Behind this cover lie the wiring and drives of a machine cabinet. A technician takes it off alone, with a key, and sets it aside.
- Opening: 749 wide, 854 high. Datum is its centre, x to the side, y up.
- Stop strips run round the inside of the opening, their front faces 20 behind the cabinet's face. The cover closes flush with that face.
- Four quarter-turn latches, each for a 22.3 hole, at (±208.5, 380) and (±324.5, −38).
- Two hooks carry it on the lower strip. Each is held by two M3 screws, at x ±274.5 and ±291.5, y −387.
- It is tilted out at the top, then lifted.
- The wiring carries 230 V. An earth strap from the frame, with a loop so that the cover can be set aside, ends on an M5 stud, 12 long, welded to the cover's inside at (0, −337).
- At most 12 kg without latches.
- Dry factory hall; 240 a year.

A flat sheet would rattle and would need spacers to reach the strips. A shallow pan does both jobs: its flanges stiffen the face and end on the strips, 20 behind it. I cut it by laser from 1.5 mm DC01 and fold all four sides.

The outside is 745 x 850, which leaves 2 all round in the opening. That is room for the welded frame's error and for tilting. The corners stay open, so there is nothing to weld or grind there. The mass is about 1.03 million mm³ x 7.85 g/cm³ = 8.1 kg, well inside what one person may lift.

The latch holes are 22.3 and the hook screws have 3.4 clearance holes, all cut in the flat before folding. The nearest hole edge to a fold is at the top latches, 34 from the panel's edge, so bending doesn't pull it out of round. Powder coat protects it. The coat also insulates, so the hooks and strips can't be trusted to earth the cover: the earth stud, a bought part that the program doesn't draw, is welded on before the coat and masked.

The technician grips the flanges by their cut edges. The laser leaves these sharp, and with 8.1 kg hanging on them they could cut a hand. So the rims and ends of all four flanges are broken by 0.3 on both sides, before the coat. Of the rim's 1.5, that leaves 0.9 flat against the strips.

CAD program (CadQuery, mm):

```python
"""Narrow panel."""

import math
import cadquery as cq

WIDTH = 1880
CORNER = 130
SKIN = 1.5
EDGE_BREAK = 0.3  # on the cut edges that a hand meets
END_X = WIDTH / 2
SPAN_X = END_X - CORNER
SILL_Z, SILL_H = 106, 90
DECK_Z, MID_H = 1100, 50  # top and height of the middle rails
MULLION = 40
LOWER_MULLION_X = -41
PAN_DEPTH = 20
PAN_GAP = 2
STRIP = 25
LATCH_TOP, LATCH_TOP_IN, LATCH_SIDE_Z, LATCH_SIDE_IN = 45, 164, 585, 48  # from the panel's edges, but LATCH_SIDE_Z from the floor
REST_PITCH = 566
REST_SCREWS = 17
BUTTON_HOLE = 22.3  # IEC 60947-5-1
CLEAR = {3: 3.4}  # ISO 273


def flange(reach, length, leg, thick):
    """A flange that rises from the edge of a sheet on z = 0: a bend with one thickness of radius inside, and a straight leg."""
    outer, inner = 2 * thick, thick
    mid = math.sqrt(0.5)
    return (
        cq.Workplane("XZ")
        .moveTo(reach, 0)
        .threePointArc((reach + outer * mid, outer - outer * mid), (reach + outer, outer))
        .lineTo(reach + outer, outer + leg)
        .lineTo(reach + inner, outer + leg)
        .lineTo(reach + inner, outer)
        .threePointArc((reach + inner * mid, outer - inner * mid), (reach, outer - inner))
        .close()
        .extrude(length / 2, both=True)
    )


def pan(length, wide, deep, thick=SKIN, holes=()):
    """A folded pan with open corners and broken flange edges; its face lies on z = 0. holes: (places, diameter)."""
    flat_x, flat_y = length - 4 * thick, wide - 4 * thick
    piece = (
        cq.Workplane("XY")
        .box(flat_x, flat_y, thick, centered=(True, True, False))
        .faces(">Z")
        .workplane(origin=(0, 0, 0))
    )
    for places, d in holes:
        piece = piece.pushPoints(places).hole(d)
    for angle in (0, 90, 180, 270):
        across, edge = (flat_x, flat_y) if angle % 180 == 0 else (flat_y, flat_x)
        lip = (
            flange(across / 2, edge - 2 * thick, deep - 2 * thick, thick)
            .faces("|Y or >Z")  # both ends and the rim
            .edges()
            .filter(lambda line: line.Length() > 1.1 * thick)
            .chamfer(EDGE_BREAK)
        )
        piece = piece.union(lip.rotate((0, 0, 0), (0, 0, 1), angle))
    return piece


SILL_TOP, MID_LOW = SILL_Z + SILL_H, DECK_Z - MID_H
LOWER_Z, LOWER_H = (SILL_TOP + MID_LOW) / 2, MID_LOW - SILL_TOP

OPENING = LOWER_MULLION_X - MULLION / 2 + SPAN_X
wide, high = OPENING - 2 * PAN_GAP, LOWER_H - 2 * PAN_GAP

LATCH_PLACES = [(side * (wide / 2 - LATCH_TOP_IN), high / 2 - LATCH_TOP) for side in (-1, 1)] + [
    (side * (wide / 2 - LATCH_SIDE_IN), LATCH_SIDE_Z - LOWER_Z) for side in (-1, 1)
]
REST_PLACES = [
    (rest * REST_PITCH / 2 + side * REST_SCREWS / 2, STRIP - LOWER_H / 2 + 15)
    for rest in (-1, 1)
    for side in (-1, 1)
]

result = pan(wide, high, PAN_DEPTH, holes=[(LATCH_PLACES, BUTTON_HOLE), (REST_PLACES, CLEAR[3])])
```
